A toy buggy built from pins and beams carries its spare wheel behind the roof, and this part holds the wheel out there. From the rear roof axle as datum, a cross axle (4.8 mm over arms of 1.8 mm) that must pass freely, a 4.8 mm pin with ribs to 4.95 mm crosses at 16 mm, and the wheel carrier's cross axle at 32 mm. All three are parallel. The pin has a 6 mm collar, 1.6 mm long, centred on the joint between this part and the beam on one side. The carrier's axle must be held against turning, with one pair of arms at 53.13° to the line of the three centres, so that the wheel stands upright. Beams on both sides leave a gap of 8.2 mm. If a child lifts the 550 g car by the spare, 5.4 N acts about 20 mm from the carrier's axle. Pieces push together by hand with at most 35 N, and the kit's holes lie at 8 mm pitch. We need 50,000 a year.

The load tries to turn the carrier's axle with 5.4 x 20 = 108 N mm. Four arms share that at a radius of about 1.9 mm, some 14 N each, which a cross hole through the full thickness carries easily in ABS.

I make it a straight beam of five holes, 7.4 mm wide and 7.8 mm thick, which leaves 0.2 mm a side in the gap. The first four holes are round, 4.9 mm, so the roof axle passes freely and the pin's ribs grip. Each is counterbored in both faces, 6.2 mm wide and 0.8 mm deep, so the pin's collar sinks in from either side. Two of them are spare for other builds. The fifth is a cross hole turned by 53.13°. It is 4.74 mm one way and 4.9 mm the other, so it pinches only two arms and slides on by hand.

It is injection moulded, in a mould that parts at mid-thickness, with 0.6° of draft to each side. All holes run along the pull, so no slide is needed. Small pockets, 2 mm deep in both faces, thin the solid spots between holes.

The model, in CadQuery:

```python
"""Strut."""

from math import cos, radians, sqrt, tan
import cadquery as cq

PITCH = 8
WIDE = 7.4
THICK = 7.8
HOLE_D, CBORE_D, CBORE_H = 4.9, 6.2, 0.8
CROSS_TIGHT, CROSS_FREE, CROSS_ARM = 4.74, 4.9, 1.88
POCKET_DEEP = 2.0
DRAFT, CORE_DRAFT = 0.6, 0.8
SEAT_BEND = 53.13
SIDES = (-1, 1)


def row(count):
    return [(PITCH * i, 0) for i in range(count)]


def pin_hole():
    """The kit's pin hole with both counterbores, along z."""
    seat, r, big = THICK / 2 - CBORE_H, HOLE_D / 2, CBORE_D / 2
    low, high = -THICK / 2 - 0.15, THICK / 2 + 0.15
    lean = tan(radians(CORE_DRAFT))  # a core pin from each side; they meet in the middle
    wall = [
        (big + CBORE_H * lean, low),
        (big, -seat),
        (r + seat * lean / 2, -seat),
        (r - seat * lean / 2, 0),
        (r + seat * lean / 2, seat),
        (big, seat),
        (big + CBORE_H * lean, high),
    ]
    return (
        cq.Workplane("XZ")
        .polyline([(0, low), *wall, (0, high)])
        .close()
        .revolve(360, (0, 0, 0), (0, 1, 0))
    )


def half_cross_hole():
    """The lower half of a cross hole along the mould's pull: it is tight in its middle, and grips along Y."""
    widen = THICK * tan(radians(DRAFT))
    arm = (CROSS_ARM + widen) / 2
    free, tight = (CROSS_FREE + widen) / 2, (CROSS_TIGHT + widen) / 2
    x, y = sqrt(free**2 - arm**2), sqrt(tight**2 - arm**2)
    return (
        cq.Workplane("XY", origin=(0, 0, -THICK / 2))
        .moveTo(x, -arm)
        .threePointArc((free, 0), (x, arm))
        .lineTo(arm, arm)
        .lineTo(arm, y)
        .threePointArc((0, tight), (-arm, y))
        .lineTo(-arm, arm)
        .lineTo(-x, arm)
        .threePointArc((-free, 0), (-x, -arm))
        .lineTo(-arm, -arm)
        .lineTo(-arm, -y)
        .threePointArc((0, -tight), (arm, -y))
        .lineTo(arm, -arm)
        .close()
        .extrude(THICK / 2, taper=DRAFT)
    )


def pockets(holes):
    """The small three-cornered pockets between neighbouring holes, in the upper face."""
    tools = cq.Workplane("XY", origin=(0, 0, THICK / 2 - POCKET_DEEP))
    for a, b in zip(holes, holes[1:]):
        middle = (a[0] + b[0]) / 2
        for side in SIDES:
            tools = tools.polyline(
                [(middle - 1.05, 2.65 * side), (middle + 1.05, 2.65 * side), (middle, 1.05 * side)]
            ).close()
    return tools.extrude(POCKET_DEEP + 0.2)


holes = row(5)
crosses = [4]
turn = SEAT_BEND

length = holes[-1][0] - holes[0][0]
part = (
    cq.Workplane("XY", origin=(length / 2, 0, 0))
    .slot2D(length + WIDE, WIDE)
    .extrude(THICK / 2, both=True, taper=DRAFT)
)

pin = pin_hole()
cross = half_cross_hole().rotate((0, 0, 0), (0, 0, 1), turn)
for i, hole in enumerate(holes):
    if i in crosses:
        lower = cross.translate((*hole, 0))
        part = part.cut(lower).cut(lower.mirror("XY"))
    else:
        part = part.cut(pin.translate((*hole, 0)))

upper_pockets = pockets(holes)
part = part.cut(upper_pockets).cut(upper_pockets.mirror("XY"))

result = part
```
